This is the foot of a clevis on the front wall of a screed's head. Through it a cylinder pitches the head, pushing or pulling 5.4 kN straight up and down.

The datum is the middle of the mounting. The wall is 4 mm sheet with two 11 mm holes, 37 either side on a level line. Behind it, two upright 8 mm webs stand 18 either side. The foot carries two lugs, each 10 thick and 40 high, 26 apart and centred. The cylinder's pin lies 42 in front of the foot. Hire depots will want to change the clevis when it wears, without welding on the head. Exposed to wet concrete and pressure washers. 150 a year.

The lugs are welded to a plate, and two M10 bolts hold the plate to the wall, so a worn clevis comes off with spanners. I choose 8 mm S355, laser-cut to 104 by 50 with corners of 10.

The pin then stands 50 from the wall, and 5.4 kN makes 270 N m. The plate pries about its upper or lower edge, 25 from the bolts: 10.8 kN, or 5.4 kN for each bolt. The two webs behind the wall back the plate where the lugs push.

A lug's outer side is at 23 and the corners of an M10 head reach in to 28, which leaves nearly 5 mm for the weld. At the ends, 15 mm of plate remain beyond each hole's centre.

The model, in build123d:

```python
"""Lug plate. The foot of the pitch cylinder's lower clevis."""

from build123d import *

X, Y, Z = Vector(1, 0, 0), Vector(0, 1, 0), Vector(0, 0, 1)
SIDES = (-1, 1)
CLEAR = {3: 3.2, 5: 5.5, 6: 6.6, 8: 9, 10: 11, 12: 13.5}  # ISO 273 medium, but fine for M3
LUG_PLATE = (104, 50)
LUG_PLATE_T = 8
LUG_BOLT_X = 37


def at(point, way=Z, across=None):
    """A place whose z runs along way."""
    way = Vector(way).normalized()
    across = Vector(across or (Y if abs(way.X) > 0.9 else X))
    return Location(Plane(point, x_dir=across - way * across.dot(way), z_dir=way))


def outline(points, corner=fillet):
    """A closed sketch. A third number in a point rounds or breaks that corner."""
    with BuildSketch() as sketch:
        Polygon(*[p[:2] for p in points], align=None)
        for u, v, size in (p for p in points if len(p) > 2 and p[2]):
            corner(sketch.vertices().sort_by_distance((u, v, 0))[0], size)
    return sketch.sketch


def rectangle(u0, u1, v0, v1, r=0):
    return [(u0, v0, r), (u1, v0, r), (u1, v1, r), (u0, v1, r)]


def plate(plane, points, t, mode=Mode.ADD):
    extrude(plane * outline(points), t, dir=plane.z_dir, mode=mode)


def rounds(points, way, d, length, mode=Mode.ADD):
    with Locations([at(p, way) for p in points]):
        Cylinder(d / 2, length, align=(Align.CENTER, Align.CENTER, Align.MIN), mode=mode)


def holes(points, way, d, depth):
    rounds(points, way, d, depth, Mode.SUBTRACT)


width, height = LUG_PLATE
with BuildPart() as foot:
    plate(Plane.XZ, rectangle(-width / 2, width / 2, -height / 2, height / 2, 10), LUG_PLATE_T)
    holes([(s * LUG_BOLT_X, 0, 0) for s in SIDES], -Y, CLEAR[10], LUG_PLATE_T)

result = foot.part
```
